At the front of a robot's forearm, a reducer's flange, 620 mm wide and 30 mm thick, lies on the face of a 650 mm wide bell, and this ring presses it there and covers its edge. From the bell's face, the reducer's 520 mm wide body reaches 88 mm forward and a turning wrist 500 mm wide begins at 100 mm; the flange has twenty 13.5 mm holes on a 572 mm circle with M12 threads behind them in the bell. Load and wrist bend the joint with about 23 kN m, which is 8 kN of pull at the worst screw, and people work near the arm. One goes into each of 20 machines a year.

The ring is wide, stepped and hollow, and turning it from plate would waste most of the blank. A sand casting in ductile iron comes close to the shape, and only the seat, rear face and holes are machined.

A 621 mm recess drops over the flange. It is 29 mm deep, so the ring bears on the flange and stays 1 mm clear of the bell, and all the screws' force goes into the clamp. Over the flange 25 mm of iron spreads that force between the twenty holes. The heads are countersunk, so nothing catches as the arm moves.

Outside, the ring continues the bell's 650 mm and rounds off toward the front. A thin lip, 2 mm off the reducer's body, runs on to 92 mm. It covers the body's edge and stays 8 mm short of the turning wrist.

The part in CadQuery (millimetres):

```python
"""Bell ring."""

import cadquery as cq

BELL_D = 650
LEAD_IN = 0.6
BELL_RING_FACE = 55
SEAT_D, SEAT_DEPTH = 621, 29
SCREW_D = 12  # ISO 10642

profile = (
    cq.Sketch()
    .polygon([
        (262, 1), (BELL_D / 2, 1), (BELL_D / 2 - 1, 35), (306, BELL_RING_FACE),
        (271, BELL_RING_FACE), (269, 92), (262, 92), (262, 1),
    ])
    .vertices(cq.selectors.NearestToPointSelector((BELL_D / 2 - 1, 35, 0)))
    .fillet(20)
    .reset()
    .vertices(cq.selectors.NearestToPointSelector((306, BELL_RING_FACE, 0)))
    .chamfer(4)
    .reset()
    .vertices(cq.selectors.NearestToPointSelector((269, 92, 0)))
    .chamfer(1.5)
    .reset()
)

body = cq.Workplane("XZ").placeSketch(profile).revolve(360, (0, 0, 0), (0, 1, 0))

# A shallow seat in the underside, with a lead-in
seat = (
    cq.Workplane("XZ")
    .polyline([
        (0, 1), (SEAT_D / 2 + LEAD_IN, 1), (SEAT_D / 2, 1 + LEAD_IN),
        (SEAT_D / 2, 1 + SEAT_DEPTH), (0, 1 + SEAT_DEPTH),
    ])
    .close()
    .revolve(360, (0, 0, 0), (0, 1, 0))
)

result = (
    body.cut(seat)
    .copyWorkplane(cq.Workplane("XY", origin=(0, 0, BELL_RING_FACE)))
    .polarArray(572 / 2, 180 / 20, 360, 20)
    .cskHole(SCREW_D + 1.5, 2.3 * SCREW_D, 90)
)
```
